The axle of a driven wheel on a floor tug. It turns in two bearings and carries a chain sprocket and the wheel beyond them. Distances run outward from the inner bearing's inner face, in mm.

- Bearings 6205 (25 × 52 × 15) at 0 to 15 and 47 to 62, with a loose spacer between their inner rings.
- Sprocket: bore 25, 8 mm keyway, hub from 73.4 to 98.4, chain at 76 on a 32 mm pitch radius. A loose spacer fills the gap to the bearing.
- Wheel: bore 25, 8 mm keyway, hub from 98.4 to 134, tread centred at 116. A cap with an M8 countersunk screw bears on the hub at 134.
- The whole stack must be held without play, and come apart from the wheel's side.
- Peak torque 50 N m; 650 N across the axle at the tread's middle.
- Dusty floors. 800 a year.

One end screw can hold everything if the axle has a head at the other end. So I turn a 31 mm head, 3 mm thick, behind the inner bearing, and stop the shaft at 133, 1 mm short of the cap's seat. The M8 screw then squeezes bearings, spacers, sprocket and wheel against the head.

The shaft is 25.01 mm under the bearings for a firm seat, and 24.98 mm beyond them so that sprocket and wheel slide on. One keyway, 8 mm wide, 50.2 mm long and 4 mm deep, serves both.

The chain pulls with 50 / 0.032 = 1,560 N. With the tread's 650 N in the same plane, the moment at the outer bearing is 74 N m, or 48 N/mm² in a 25 mm shaft. C45 carries that without hardening. It is blackened against rust.

CAD program (CadQuery, mm):

```python
"""Axle. Its end screw clamps bearings, spacers, sprocket and hub against its head.
z runs outward from midway between the two wheels of a drive unit; the inner bearing's inner face, where the brief's distances start, is at z = 34."""

import cadquery as cq

PITCH = {8: 1.25}  # metric coarse
EDGE = 0.5  # lead-in chamfer of turned pieces
WHEEL_W = 50
TRACK = 300
WHEEL_OUT = (TRACK + WHEEL_W) / 2
CAP_T = 7
AXLE_BEARING = (25, 52, 15)  # 6205
AXLE_D = AXLE_BEARING[0]
KEY_W, KEY_H, KEY_L, KEY_SUNK, KEY_Y = 8, 7, 50, 4, 136  # DIN 6885 A 8 x 7
BOX_Y = 86
BOX_T = 10
BOX_OUT = BOX_Y + BOX_T
HOUSING_IN = 34


def core_of(size, depth):
    """Diameter and depth of the drill that goes before the tap."""
    return round(size - PITCH[size] + 0.001, 1), depth + 3 * PITCH[size]


CAP_Y = WHEEL_OUT - CAP_T

keyway = (
    cq.Workplane("YZ", origin=(AXLE_D / 2 - KEY_SUNK, 0, KEY_Y))
    .slot2D(KEY_L + 0.2, KEY_W, 90)
    .extrude(KEY_H)
)

axle = (
    cq.Workplane("XY", origin=(0, 0, HOUSING_IN - 3))
    .circle(31 / 2)
    .extrude(3)
    .edges("%CIRCLE")
    .chamfer(EDGE)
    .faces(">Z")
    .workplane()
    .circle((AXLE_D + 0.01) / 2)  # k6 under the bearings
    .extrude(BOX_OUT - HOUSING_IN)
    .faces(">Z")
    .workplane()
    .circle((AXLE_D - 0.02) / 2)
    .extrude(CAP_Y - 1 - BOX_OUT)
    .faces(">Z")
    .edges()
    .chamfer(EDGE)
    .cut(keyway)
    .faces(">Z")
    .workplane()
    .hole(8, 16)
    .faces(">Z")
    .workplane()
    .hole(*core_of(8, 16))
)

result = axle
```
